This is the floor beam of a benchtop syringe pump. It holds two upright end plates apart while the pump pushes on a syringe. Heights are from the beam's underside, widths from its middle.

- The end plates stand 188 mm apart, are 86 mm wide and 9 to 11 mm thick, and have their feet level with the underside.
- Two M5 x 20 screws with 1 mm washers hold each plate, 30 mm either side of the middle and 10 mm up.
- The ends set the plates upright, so they must be square.
- With a blocked line, 250 N pushes the front plate outward 89 mm up, and the rear plate outward 49 mm up.
- A carriage passes overhead, 31 mm up.
- Indoors, with drips of salt solution.
- 300 a year, with no money for tooling.

The beam needs square ends with strong threads at four fixed points. A standard 20 x 80 mm slotted profile in 6063-T6 already has cores at 20 mm pitch, and its outer two lie exactly 30 mm from the middle and 10 mm up. So the part is sawn, milled square at both ends to 188 mm and tapped. The alloy itself stands the odd drip of salt solution.

The 4.2 mm cores suit an M5 tap. They are tapped 13 mm deep, because a screw through the thinnest plate reaches 10 mm in. In the thickest it still holds 8 mm. The front plate pries about its foot, so each screw pulls 250 x 89 / 10 / 2 = 1.1 kN, which that much aluminium thread carries.

The same push bends the beam with 250 x 79 = 19.8 N m. The 1.8 mm skins alone keep that near 12 MPa. At 20 mm high, the beam clears the carriage by 11 mm. The T-slots come with the profile.

The part in FreeCAD (millimetres):

```python
"""Base. Its length runs along z, and y points up from mid-height, 10 above the underside."""

import FreeCAD as App
import Part
from FreeCAD import Vector

LEAD_IN = 0.4  # at the mouths of the threads
SPAN, BASE_W, BASE_H, BASE_CORNER = 188, 80, 20, 1.5
SLOT_PITCH, CORE_D = 20, 4.2
SLOT_HALF = [(3.6, 10), (3.6, 9.5), (3.1, 9.5), (3.1, 8.2), (5.5, 8.2), (5.5, 6.6), (2.8, 3.9)]
VOID_QUARTER = [(6.1, 2.8), (2.7, 6.2), (2.7, 8.2)]
BASE_SCREW_Y = 30
BASE_TAP_DEPTH = 13
SIDES = (1, -1)


def row_of(count, pitch):
    return [Vector((k - (count - 1) / 2) * pitch, 0, 0) for k in range(count)]


def prism(points, place, turn=0):
    corners = [Vector(x, y, 0) for x, y in points]
    solid = Part.Face(Part.makePolygon(corners + corners[:1])).extrude(Vector(0, 0, SPAN))
    solid.rotate(Vector(0, 0, 0), Vector(0, 0, 1), turn)
    solid.translate(place)
    return solid


def base_extrusion():
    slot = SLOT_HALF + [(-x, y) for x, y in reversed(SLOT_HALF)]
    half_void = VOID_QUARTER + [(-x, y) for x, y in reversed(VOID_QUARTER)]
    block = Part.makeBox(BASE_W, BASE_H, SPAN, Vector(-BASE_W / 2, -BASE_H / 2, 0))
    block = block.makeFillet(BASE_CORNER, [e for e in block.Edges if abs(e.Length - SPAN) < 1e-6])
    cuts = []
    for place in row_of(4, SLOT_PITCH):
        cuts.append(Part.makeCylinder(CORE_D / 2, SPAN, place))
        for turn in (0, 180):
            cuts.append(prism(slot, place, turn))
    for side in SIDES:
        cuts.append(prism(slot, Vector(side * BASE_SCREW_Y, 0, 0), -90 * side))
    for place in row_of(3, SLOT_PITCH):
        cuts.append(prism(half_void + [(-x, -y) for x, y in half_void], place))
    return block.cut(cuts)


base = base_extrusion()
for z, inward in ((0, Vector(0, 0, 1)), (SPAN, Vector(0, 0, -1))):
    for place in row_of(2, 2 * BASE_SCREW_Y):
        mouth = place + Vector(0, 0, z)
        base = base.cut(Part.makeCylinder(5 / 2, BASE_TAP_DEPTH, mouth, inward))  # M5
        base = base.cut(Part.makeCone(5 / 2 + LEAD_IN, 5 / 2, LEAD_IN, mouth, inward))

result = base
Part.show(result)
```
